The mower's cutting deck hangs on two links per side. On each side one piece must stand on the steel hood and take both link pins.

Take the rotor's axis as datum, y rearward and z up, in mm.
- Link pins: at (44.4, 130) and (123.4, 15). Each turns in a flanged polymer bush of 12 mm outside diameter, 5 mm long with its flange.
- Hood: 1.9 mm steel sheet whose middle line runs through (−37, 88), (37, 88), (88, 37) and (109, −31), with small bends at these corners.

If the deck hits a stump, the lower pin sees up to 1.8 kN along the machine and the upper pin 0.8 kN the other way. Stones, sap and wet grass reach it all season. The hood and everything on it is coated as one. 600 a year.

Both pins and the hood's profile lie in parallel planes, so a flat plate reaches all of them without a bend. It is laser cut from 4.76 mm S355, which welds to the hood.

The lower edge copies the hood's outside over three faces: top, slope and rear. That gives about 180 mm of seam, and in its own plane the plate finds its place on the hood before welding. Across the machine it can still slide, so a jig holds it square, with its inner face 227 mm from the machine's middle. Since the seam turns two corners, it resists the couple from the pins in more than one direction. The plate also stiffens the thin sheet where the load enters.

The two holes are reamed to 12 mm for the bushes, and plugged while the hood is coated, since paint would close them. At 1.8 kN the lower one bears on the bush's 4 mm body with 1,800 / (12 × 4) = 38 N/mm². At least 8 mm of steel remains round each hole, and the outer corners are rounded to 14 mm. The 4.76 mm thickness also holds the bush along its full 4 mm body.

The model, in FreeCAD:

```python
"""Hanger. Straddles the hood and takes two links.

Drawn flat with the deck raised: the drawing's x is the machine's y, rearward from the front steering axes, and its y is the machine's z, up from the floor. The rotor's axis lies at (370, 175)."""

import math
import FreeCAD as App
import Part
from FreeCAD import Vector


def polar(r, degrees, z=0):
    return (r * math.cos(math.radians(degrees)), r * math.sin(math.radians(degrees)), z)


T_THIN = 1.9
T_PLATE = 4.76
CUT_HIGH = 100
CUT_LOW = 10
LINK = 185
LIFT_PIVOT, REAR_PIVOT = (576, 215), (655, 100)  # y, z
LIFT_SWING = math.degrees(math.asin((CUT_HIGH - CUT_LOW) / LINK))
LINK_DY, LINK_DZ, _ = polar(LINK, 180 - LIFT_SWING)
HANGER_PINS = [(y + LINK_DY, z + LINK_DZ) for y, z in (LIFT_PIVOT, REAR_PIVOT)]
HANGER_PIN_D = 10
HOOD = [(196, 150), (196, 186), (333, 263), (407, 263), (458, 212), (479, 144)]  # y, z of the sheet's middle; it ends just over the roller, and stops what the flails throw


def outline(points, grow=0):
    """A convex polygon, its points clockwise; a third number rounds that corner. grow moves the whole outline outward."""
    corners = [Vector(p[0], p[1], 0) for p in points]
    normals = [Vector(0, 0, 1).cross(b - a).normalize() for a, b in zip(corners, corners[1:] + corners[:1])]
    bends = []
    for i, (point, corner) in enumerate(zip(points, corners)):
        before, after = normals[i - 1], normals[i]
        r = point[2] if len(point) > 2 else 0
        centre = corner - (before + after) * (r / (1 + before.dot(after)))
        r += grow
        bends.append((r, centre + before * r, centre + (before + after).normalize() * r, centre + after * r))
    edges = []
    for (r, start, middle, end), following in zip(bends, bends[1:] + bends[:1]):
        if r > 0:
            edges.append(Part.Arc(start, middle, end).toShape())
        edges.append(Part.LineSegment(end, following[1]).toShape())
    return Part.Face(Part.Wire(edges))


HOOD_BEND = 3

(front_y, front_z), (rear_y, rear_z) = HANGER_PINS
hanger = outline([(300, 225), (front_y - 10, front_z + 14, 14), (front_y + 12, front_z + 14, 14), (rear_y + 16, rear_z + 4, 14), (rear_y + 12, rear_z - 16, 14), (455, 168)]).extrude(Vector(0, 0, T_PLATE))
for y, z in HANGER_PINS:
    hanger = hanger.cut(Part.makeCylinder((HANGER_PIN_D + 2) / 2 - 0.1, T_PLATE + 2, Vector(y, z, -1)))
    hanger = hanger.cut(Part.makeCylinder((HANGER_PIN_D + 2) / 2, T_PLATE + 2, Vector(y, z, -1)))

hood = outline([(HOOD[0][0], 100), *((*p, HOOD_BEND + T_THIN / 2) for p in HOOD[1:-1]), HOOD[-1]], T_THIN / 2)
hood.translate(Vector(0, 0, -1))
hanger = hanger.cut(hood.extrude(Vector(0, 0, T_PLATE + 2)))

result = hanger
Part.show(result)
```
